The spray tank of our drone drains through an 18 mm hole in its floor. The tank is HDPE with a 4 mm wall, too thin to hold a thread. We need a fitting that joins it for good and lets a filter be screwed in from below.

Heights run downward from the tank's floor. The filter has a male M20 x 1.5 thread, 12 mm long, above a shoulder 44 mm across. A flat rubber ring, 30 x 20 x 2 mm, seals between that shoulder and your lower face; it is squeezed by 0.3 mm. Keep the shoulder within 25 mm of the floor, for the hose behind it.

Pressure is about 6 kPa. The filter is tightened by hand and taken off for cleaning. Farm chemicals stand in the fitting all day. One per craft, 100 a year.

A permanent, tight joint to HDPE means a weld, and that needs the same plastic. A round piece can be spin-welded, so I turn it from HDPE bar. At 100 a year a mould would not pay.

The flange is 44 mm across and 4 mm thick. Outside the 20 mm bore it offers about 1,200 mm² to the weld, far more than 6 kPa needs; the size is for hand tightening and knocks.

Below it a boss 32 mm across leaves 6 mm of plastic round the M20 thread, because HDPE is soft and would spread if thin. Its end face is 1 mm wider all round than the 30 mm seal, which therefore lies fully supported.

The fitting is 16 mm high and threaded right through. With the seal squeezed to 1.7 mm, 10.3 mm of the filter's thread engages, and its end stays clear of the tank's floor. The shoulder then lies 17.7 mm down.

The part in build123d (millimetres):

```python
"""Tank outlet."""

from build123d import *

OUTLET_THREAD = 20
OUTLET_H = 16
OUTLET_PROFILE = [(16, OUTLET_H), (16, 4), (22, 4), (22, 0)]
ADD = Mode.ADD
CUT = Mode.SUBTRACT
PLAN = Plane.XY
SIDE = Plane.XZ


def outline(points):
    """A closed sketch through (u, v) corners; a third number rounds that corner."""
    with BuildSketch() as sketch:
        Polygon(*[p[:2] for p in points], align=None)
        for u, v, radius in (p for p in points if len(p) == 3):
            fillet(sketch.vertices().sort_by_distance((u, v, 0))[0], radius)
    return sketch.sketch


def discs(d, centres=((0, 0),), bore=0):
    with BuildSketch() as sketch:
        with Locations(*centres):
            Circle(d / 2)
            if bore:
                Circle(bore / 2, mode=CUT)
    return sketch.sketch


def prism(sketch, plane, low, high, mode=ADD):
    """Extrudes a sketch between two coordinates of the axis that is square to its plane."""
    axis = Vector(*map(abs, plane.z_dir))
    extrude(Pos(axis * low) * (plane * sketch), amount=high - low, dir=axis, mode=mode)


def turned(profile, at=Location(), mode=ADD):
    """Revolves (radius, z) corners about the z of a place."""
    revolve(at * (SIDE * outline(profile)), Axis(at), mode=mode)


def solid_of(profile):
    """Closes an outside profile along the axis."""
    return [(0, profile[0][1]), *profile, (0, profile[-1][1])]


with BuildPart() as outlet:
    turned(solid_of(OUTLET_PROFILE))
    prism(discs(OUTLET_THREAD), PLAN, 0, OUTLET_H, CUT)

result = outlet.part
```
